- Job: joins a cylinder's tie rod to its end head, and offers the machine builder a mounting thread at the same spot.
- Datum: the cylinder's end face, z inward. Nothing may stand above it.
- End head: 9.4 mm hole with a 12.5 mm seat at z = 4.2. Behind it, from z = 14, the barrel has a 9.6 mm hole.
- Tie rod: M6, its end nominally at z = 18 but anywhere from 16.2 to 19.8; it needs 6 mm of grip.
- Mounting screw: M6 from outside, 10 mm of thread or more.
- Tightened to 5 N·m from outside. Pull 3.5 kN, about 7.2 kN at 80 °C.
- Eight per cylinder, 12,000 a year; oil mist and damp.

One M6 thread right through serves both the tie rod and the mounting screw. The key socket must let the screw pass, so it is a hexagon 6.1 mm across flats, for a 6 mm key, and 3.5 mm deep.

The 12 mm head is 4 mm high and sits 0.2 mm under the end face. The 9 mm sleeve is 22.5 mm long and ends at z = 26.7. The tie rod keeps at least 6.9 mm of overlap, and the screw has 12.5 mm or more, starting at z = 3.7.

Headed parts with a socket are natural cold-heading work at 12,000 a year. C10C flows well; the blank is then drilled, tapped and zinc-plated. Outside the thread, 35 mm² of sleeve remain, so the tightened nut sees 100 MPa. At 80 °C it is about 205 MPa, which is high for so soft a steel and needs a test. A 0.3 mm fillet eases the corner under the head.

The part in FreeCAD (millimetres):

```python
"""Sleeve nut. Here z = 0 is the underside of the head, 4.2 mm inside the cylinder's end face, and z points outward."""

import math

import FreeCAD as App
import Part
from FreeCAD import Vector

EDGE = 0.3
TIE_D = 6
NUT_D, NUT_L, NUT_HEAD_D, NUT_HEAD_H, NUT_KEY, NUT_SOCKET = 9, 22.5, 12, 4, 6.1, 3.5
ROOT_R = 0.3


def circles_at(shape, z, radius):
    return [
        e
        for e in shape.Edges
        if isinstance(e.Curve, Part.Circle)
        and abs(e.Curve.Center.z - z) < 1e-4
        and abs(e.Curve.Radius - radius) < 1e-4
    ]


head = Part.makeCylinder(NUT_HEAD_D / 2, NUT_HEAD_H)
shank = Part.makeCylinder(NUT_D / 2, NUT_L, Vector(0, 0, -NUT_L))
nut = head.fuse(shank).removeSplitter()
nut = nut.makeFillet(ROOT_R, circles_at(nut, 0, NUT_D / 2))
nut = nut.makeChamfer(
    EDGE,
    circles_at(nut, -NUT_L, NUT_D / 2) + circles_at(nut, NUT_HEAD_H, NUT_HEAD_D / 2),
)

socket_r = NUT_KEY / math.cos(math.pi / 6) / 2  # socket for a 6 mm hexagon key
corners = [
    Vector(
        socket_r * math.cos(i * math.pi / 3),
        socket_r * math.sin(i * math.pi / 3),
        NUT_HEAD_H,
    )
    for i in range(6)
]
socket = Part.Face(Part.makePolygon(corners + corners[:1])).extrude(
    Vector(0, 0, -NUT_SOCKET)
)
nut = nut.cut(socket)
nut = nut.cut(Part.makeCylinder(TIE_D / 2, NUT_L + NUT_HEAD_H, Vector(0, 0, -NUT_L)))

result = nut
Part.show(result)
```
